Please design the end piece that bolts a servo motor to its machine and carries the front bearing. z = 0 is the mounting face, positive toward the shaft end.

Machine: flange 80 mm square, pilot 70 h7 and 3 high, four M6 screws on a 90 mm circle from behind, 10 mm heads. Nothing else may stand above the pilot.

Motor body: front face at z = -12.5, bore 76 mm, to be sealed with a 1.5 mm cord ring. Four M4 cap screws at (22, 36.3), repeated every 90°, go in from the front.

Bearing: 47 mm outside, z = -20.3 to -6.3. It must slide; a spring and shim, 2.3 mm together, push it rearward with 120 N. Lip seal: 30 x 5 mm, around a 20 mm shaft.

Nothing may reach behind z = -19.6, where the coils begin, or behind z = -19 outside radius 35. The bearing carries 530 N radial. Heat leaves through this piece, at up to 105 °C. Yearly need: 20,000.

At 20,000 a year I die-cast it in A380 and turn the pilot, spigot and seats. The flange is 8 mm thick; behind it the neck has fluted corners, so the M6 heads seat on the flange.

The M4 heads must not touch the machine. They sit in notches 5.5 mm deep, open to the edge, 1.5 mm below the face.

The bearing seat is 47.02 mm, so the ring can slide, with a floor at z = -4 for shim and spring. Its hub has 3 mm of wall and stops at z = -19.5, just short of the coils. The web is 2.5 mm thick, between a pocket in the pilot and the room behind, and six ribs on each face stiffen it under the 530 N. The seal lies in a 30 mm seat with its face at z = 2.5, below the pilot's rim.

The spigot's groove is 1.2 mm deep, which squeezes the cord by 20%.

The model, in FreeCAD:

```python
"""Front shield. Die casting with the mounting flange; z = 0 at the flange face."""

import math
import FreeCAD as App
import Part
from FreeCAD import Vector

FRAME = 80
HALF = FRAME / 2
FLAT, FLUTE = 25.5, 30.7  # half width of a flat side; where a flute's slanted face meets its upright one
EDGE_R, FLUTE_R = 1.2, 0.6
SCREW_OUT, SCREW_ASIDE = 36.3, 22  # the M4 screws, from the axis
SHIELD_SCREW = (SCREW_ASIDE, SCREW_OUT)
M4_CLEAR = 4.5
DRAFT = 1.2
CORE_DRAFT = 3
LEAD_IN, CAST_R = 0.5, 1
HOUSING_FRONT_Z = -12.5
BORE = 76  # JS7
SPIGOT_D, SPIGOT_BORE, SPIGOT_LENGTH = BORE - 0.04, 69, 4.5
GROOVE_D, GROOVE_WIDTH, GROOVE_FROM = 73.6, 2, 1.2
FLANGE, FLANGE_R, FLANGE_EDGE_R = 8, 8, 0.6
PILOT_D, PILOT_HEIGHT, PILOT_BORE = 69.98, 3, 63
MOUNT_PCD, MOUNT_HOLE = 90, 6.6
NOTCH_R, NOTCH_EDGE_R, FRONT_NOTCH_DEPTH = 4, 1, 5.5
POCKET_D, POCKET_RIM_Z, POCKET_FLOOR_Z = 60, 2, -1.5
HUB_D, HUB_Z = 36, 2.5
RIBS, RIB, RIB_TOP_Z, RIB_R = 6, 3.4, 1.5, 0.8
FRONT_WEB_Z, FRONT_HUB_D, FRONT_HUB_Z, INNER_RIB, INNER_RIB_Z = -4, 53, -19.5, 2, -13
LOBE_CORE, LOBE_CORE_AT = (4.4, 10), (-21.6, 35.8)
SEAL, SEAL_STOP_D = (20, 30, 5), 25
FRONT_SEAT_D = 47.02
AXIS = Vector(0, 0, 1)


def tan(degrees):
    return math.tan(math.radians(degrees))


def turned(point, degrees):
    """A point of the plane, turned about the origin."""
    c, s = math.cos(math.radians(degrees)), math.sin(math.radians(degrees))
    return (point[0] * c - point[1] * s, point[0] * s + point[1] * c)


def four(point):
    """A point and its like at the other three corners of the frame."""
    return [turned(point, angle) for angle in (0, 90, 180, 270)]


def around(shape, count, start=0):
    """Copies of a shape, evenly spaced about the z axis."""
    return [shape.rotated(Vector(0, 0, 0), AXIS, start + i * 360 / count) for i in range(count)]


def outline(corners):
    """A closed wire through (point, radius) corners; a radius of 0 leaves the corner sharp."""
    arcs = []
    for i, (corner, radius) in enumerate(corners):
        if not radius:
            arcs.append((corner, None, corner))
            continue
        back = (corners[i - 1][0] - corner).normalize()
        ahead = (corners[(i + 1) % len(corners)][0] - corner).normalize()
        half = back.getAngle(ahead) / 2
        inward = (back + ahead).normalize()
        reach = radius / math.tan(half)
        arcs.append((corner + back * reach, corner + inward * (radius / math.sin(half) - radius), corner + ahead * reach))
    edges = []
    for i, (start, middle, end) in enumerate(arcs):
        if middle is not None:
            edges.append(Part.Arc(start, middle, end).toShape())
        edges.append(Part.LineSegment(end, arcs[(i + 1) % len(arcs)][0]).toShape())
    return Part.Wire(edges)


def section(*points):
    """A half section through (radius, z) points, revolved about z; a third number rounds that corner."""
    corners = [(Vector(p[0], 0, p[1]), p[2] if len(p) > 2 else 0) for p in points]
    return Part.Face(outline(corners)).revolve(Vector(0, 0, 0), AXIS, 360)


def drafted(profile, z, height, degrees, *sizes):
    """A profile drawn out from z, its sides leaning inwards by the draft."""
    inset = abs(height) * tan(degrees)
    return Part.makeLoft([profile(z, 0, *sizes), profile(z + height, inset, *sizes)], True, True)


def square_outline(z, inset):
    """The flange, with rounded corners."""
    side = HALF - inset
    return outline([(Vector(x, y, z), FLANGE_R - inset) for x, y in four((side, side))])


def frame_outline(z, inset):
    """The square with a flute at each corner, which clears the mounting bolts."""
    half, flat, flute = HALF - inset, FLAT - inset, FLUTE - inset * tan(22.5)
    corner = [((half, flat), EDGE_R - inset), ((flute, flat), FLUTE_R + inset),
              ((flat, flute), FLUTE_R + inset), ((flat, half), EDGE_R - inset)]
    return outline([(Vector(*turned(p, angle), z), radius) for angle in (0, 90, 180, 270) for p, radius in corner])


def rib_outline(z, inset, middle, length, width):
    """A rib along the x axis, its middle at the given radius."""
    x, y = length / 2 - inset, width / 2 - inset
    return Part.makePolygon([Vector(middle - x, -y, z), Vector(middle + x, -y, z), Vector(middle + x, y, z),
                             Vector(middle - x, y, z), Vector(middle - x, -y, z)])


def notch_outline(z, inset):
    """A round-ended notch about a shield screw, open to the outside."""
    x, y = SHIELD_SCREW
    r, out = NOTCH_R - inset, SCREW_OUT + 2 * NOTCH_R
    a, b = Vector(x - r, y, z), Vector(x + r, y, z)
    c, d = Vector(x + r, out, z), Vector(x - r, out, z)
    return Part.Wire([Part.Arc(a, Vector(x, y - r, z), b).toShape(), Part.LineSegment(b, c).toShape(),
                      Part.LineSegment(c, d).toShape(), Part.LineSegment(d, a).toShape()])


def spigot_profile(face, way):
    """A shield's spigot from its root to its tip, with O-ring groove and lead-in."""
    r, groove = SPIGOT_D / 2, GROOVE_D / 2
    steps = [(r, 0), (r, GROOVE_FROM), (groove, GROOVE_FROM), (groove, GROOVE_FROM + GROOVE_WIDTH), (r, GROOVE_FROM + GROOVE_WIDTH),
             (r, SPIGOT_LENGTH - LEAD_IN), (r - LEAD_IN, SPIGOT_LENGTH)]
    return [(radius, face + way * along) for radius, along in steps]


def cast_room(hub_d, hub_end, tip, floor):
    """The drafted room between a shield's bearing hub and its spigot."""
    lean, wall = tan(CORE_DRAFT), SPIGOT_BORE / 2
    return section((hub_d / 2, hub_end), (hub_d / 2 + abs(floor - hub_end) * lean, floor, CAST_R), (wall - abs(floor - tip) * lean, floor, CAST_R),
                   (wall + abs(hub_end - tip) * lean, hub_end))


def drilled(points, diameter):
    """Drills through the whole shield."""
    return [Part.makeCylinder(diameter / 2, PILOT_HEIGHT - FRONT_HUB_Z, Vector(x, y, FRONT_HUB_Z)) for x, y in points]


parting = FLANGE_EDGE_R - FLANGE
part = drafted(square_outline, parting, -FLANGE_EDGE_R, CORE_DRAFT)
part = part.makeFillet(FLANGE_EDGE_R, [e for e in part.Edges if e.CenterOfMass.z < 0.01 - FLANGE])
part = part.fuse(drafted(square_outline, parting, -parting, DRAFT)).removeSplitter()
part = part.fuse(drafted(frame_outline, parting, HOUSING_FRONT_Z - parting, DRAFT)).removeSplitter()

# Pilot and spigot
r = PILOT_D / 2
part = part.fuse(section((0, 0), (r, 0), (r, PILOT_HEIGHT - LEAD_IN), (r - LEAD_IN, PILOT_HEIGHT), (0, PILOT_HEIGHT))).removeSplitter()
tip = HOUSING_FRONT_Z - SPIGOT_LENGTH
part = part.fuse(section((0, HOUSING_FRONT_Z), *spigot_profile(HOUSING_FRONT_Z, -1), (0, tip))).removeSplitter()

# Pocket in the pilot, round the seal's hub
lean = tan(2 * CORE_DRAFT)
part = part.cut(section((0, PILOT_HEIGHT), (0, HUB_Z), (HUB_D / 2, HUB_Z), (HUB_D / 2 + (HUB_Z - POCKET_FLOOR_Z) * lean, POCKET_FLOOR_Z, CAST_R),
                        (POCKET_D / 2 - (POCKET_RIM_Z - POCKET_FLOOR_Z) * lean, POCKET_FLOOR_Z, CAST_R), (POCKET_D / 2, POCKET_RIM_Z),
                        (PILOT_BORE / 2 - LEAD_IN, POCKET_RIM_Z), (PILOT_BORE / 2, PILOT_HEIGHT)))
rib = drafted(rib_outline, POCKET_FLOOR_Z, RIB_TOP_Z - POCKET_FLOOR_Z, 2 * CORE_DRAFT,
              (HUB_D + POCKET_D) / 4, (POCKET_D - HUB_D) / 2 + 2, RIB)
part = part.fuse(around(rib, RIBS)).removeSplitter()
part = part.makeFillet(RIB_R, [e for e in part.Edges if abs(e.CenterOfMass.z - RIB_TOP_Z) < 0.01 and e.Length > 2 * RIB])

# Room behind the web, bearing hub and ribs
part = part.fuse(Part.makeCylinder(FRONT_HUB_D / 2 + 1, tip - FRONT_HUB_Z, Vector(0, 0, FRONT_HUB_Z))).removeSplitter()
part = part.cut(cast_room(FRONT_HUB_D, FRONT_HUB_Z, tip, FRONT_WEB_Z))
inner_rib = drafted(rib_outline, FRONT_WEB_Z, INNER_RIB_Z - FRONT_WEB_Z, CORE_DRAFT,
                    (FRONT_HUB_D + SPIGOT_BORE) / 4, (SPIGOT_BORE - FRONT_HUB_D) / 2 + 2, INNER_RIB + 1)
part = part.fuse(around(inner_rib, RIBS, 180 / RIBS)).removeSplitter()

# Seats of bearing and seal
seat, seal, floor = FRONT_SEAT_D / 2, SEAL[1] / 2, HUB_Z - SEAL[2]
part = part.cut(section((0, FRONT_HUB_Z), (seat + LEAD_IN, FRONT_HUB_Z), (seat, FRONT_HUB_Z + LEAD_IN), (seat, FRONT_WEB_Z),
                        (SEAL_STOP_D / 2, FRONT_WEB_Z), (SEAL_STOP_D / 2, floor), (seal, floor), (seal, HUB_Z - LEAD_IN),
                        (seal + LEAD_IN, HUB_Z), (0, HUB_Z)))

# Edge notches for the shield's screws
notch = drafted(notch_outline, -FRONT_NOTCH_DEPTH, FRONT_NOTCH_DEPTH, -CORE_DRAFT)
part = part.cut(around(notch, 4)).removeSplitter()
upright = []
for e in part.Edges:
    c = e.CenterOfMass
    near, far = sorted((abs(c.x), abs(c.y)))
    if 1 - FRONT_NOTCH_DEPTH < c.z < -1 and far > HALF - 1 and near < SCREW_ASIDE + 2 * NOTCH_R:
        upright.append(e)
part = part.makeFillet(NOTCH_EDGE_R, upright)
part = part.cut(drilled(four(SHIELD_SCREW), M4_CLEAR))

# The four lobes without a screw are cored out
core_r, core_depth = LOBE_CORE[0] / 2, LOBE_CORE[1]
part = part.cut([Part.makeCone(core_r, core_r - core_depth * tan(CORE_DRAFT), core_depth, Vector(x, y, HOUSING_FRONT_Z))
                 for x, y in four(LOBE_CORE_AT)])

# The mounting holes are drilled, so that an M6 head bears on 35 mm2
part = part.cut(drilled(four(turned((MOUNT_PCD / 2, 0), 45)), MOUNT_HOLE))

result = part.removeSplitter()
Part.show(result)
```
